The forearm rest of an arm support hangs on a pitch axis at the end of a cast link. This part carries that axis. The datum is the point where pitch axis and link axis cross, at 65 degrees.
- Link: a 12 mm socket, 24 deep, in an end of 20 mm diameter. Its mouth is 57 mm from the datum. An M4 set screw meets the part 11 mm inside.
- Two ball bearings 8 x 16 x 5 on the pitch axis, with an 8 mm sleeve between their inner rings; the outer one ends 8.5 mm from the datum.
- A friction shim, 22 mm across with a 14 mm hole, needs a flat at 9.5 mm on that side. The hanger begins at 12.
- Load: 45 N down and 50 N sideways together, up to about 150 mm from the socket's mouth.
- The user's arm passes close by: no edges.
- 100 a year.

Everything but the slanted eye is round about the link's axis, so I turn it from 6061 bar: a 30 mm ball, a 20 mm shank that continues the link, and a spigot for the socket. A 12 mm blend joins ball and shank, with no edge toward the arm. The eye is then bored with the piece tilted in soft jaws.

A ball suits a slanted bore, since the wall stays even round it. Both bearings go in from one side to a 1 mm lip at 8.5 mm, so one bore seats both in line. The ball's face is cut flat at 9.5 for the shim. On a 27 mm ball that flat would be only 19.2 mm across, and the 22 mm shim would stand 1.4 mm over its rim all round; the 30 mm ball gives 23.2, of which the rim's rounding leaves 22.7. Left sharp, the bore's mouth would be an edge of 58 degrees at its keenest, which the arm forbids, so it and the flat's rim are rounded by 0.5 mm.

The spigot is 11.96 mm thick and 22 long, which leaves room for glue. Because it is round, the eye can be turned to its angle before the bond sets, and the set screw holds it there. Both forces together, 67 N at 0.15 m, give about 10 N m and 60 MPa at its root.

CAD program (FreeCAD, mm):

```python
"""Tip."""

import math
import FreeCAD as App
import Part
from FreeCAD import Vector

SLOPE = 35
CRANK = 31  # the link's end runs inboard by this angle
EYE_TURN, EYE_DIP = 18, 20  # cup pitch axis: turned from y, and dipping inboard
TIP_D = 20
TIP_L = 57
EYE_D = 30
EYE_BEARINGS = (-9.5, 3.5)
EYE_FACE = 9.5

X, Y, Z = Vector(1, 0, 0), Vector(0, 1, 0), Vector(0, 0, 1)
LINK = App.Rotation(Y, SLOPE)
SHANK = App.Rotation(Z, CRANK) * App.Rotation(Y, 90)  # in the link; z runs along the shank
EYE = App.Rotation(Z, EYE_TURN) * App.Rotation(X, -EYE_DIP)  # y is the pitch axis


def hole(point, out, d, depth):
    """A hole from the face that looks along out."""
    return Part.makeCylinder(d / 2, depth, point - out * depth, out)


BEARING_FIT = 0.014
TIP = LINK * SHANK
EYE_SHOULDER = EYE_BEARINGS[1] + 5


def tip_blank():
    r = TIP_D / 2
    eye_r = EYE_D / 2
    neck_r = 12  # fillet between the eye and the tip's body
    neck = Vector(r, 0, -math.sqrt(eye_r**2 - r * r))
    centre = Vector(r + neck_r, 0, -math.sqrt((eye_r + neck_r) ** 2 - (r + neck_r) ** 2))
    low = Vector(r, 0, centre.z)
    middle = centre + (neck - centre).normalize() * neck_r
    high = centre * (eye_r / (eye_r + neck_r))
    top = Vector(0, 0, eye_r)
    outline = Part.makePolygon([
        top,
        Vector(0, 0, -TIP_L - 22),
        Vector(5.5, 0, -TIP_L - 22),
        Vector(5.98, 0, -TIP_L - 21.5),
        Vector(5.98, 0, -TIP_L),
        Vector(r - 0.5, 0, -TIP_L),
        Vector(r, 0, 0.5 - TIP_L),
        low,
    ])
    arcs = [
        Part.Arc(low, middle, high).toShape(),
        Part.Arc(high, Vector(eye_r, 0, 0), top).toShape(),
    ]
    half = Part.Face(Part.Wire(outline.Edges + arcs))
    return half.revolve(Vector(0, 0, 0), Z, 360)


tip = tip_blank().rotated(Vector(0, 0, 0), Z, -40)  # turned so that its seam misses the eye's edges
axis = TIP.inverted().multVec(EYE.multVec(Y))
tip = tip.cut(hole(axis * -25, axis * -1, 14, 45))
tip = tip.cut(hole(axis * -25, axis * -1, 16 - BEARING_FIT, 25 + EYE_SHOULDER))  # seat of two 688 bearings
tip = tip.cut(hole(axis * (EYE_FACE + 5), axis, 34, 5))

places = []  # along the pitch axis, and away from it
for e in tip.Edges:
    if not e.Degenerated:
        p = e.valueAt((e.FirstParameter + e.LastParameter) / 2)
        places.append((p.dot(axis), p.cross(axis).Length, e))
mouth = [e for along, away, e in places if along < EYE_BEARINGS[0] and away < 8.5]
rim = [e for along, away, e in places if along > EYE_FACE - 0.1 and away > 8.5]
tip = tip.makeFillet(0.5, mouth + rim)  # no edges toward the arm

result = tip
Part.show(result)
```
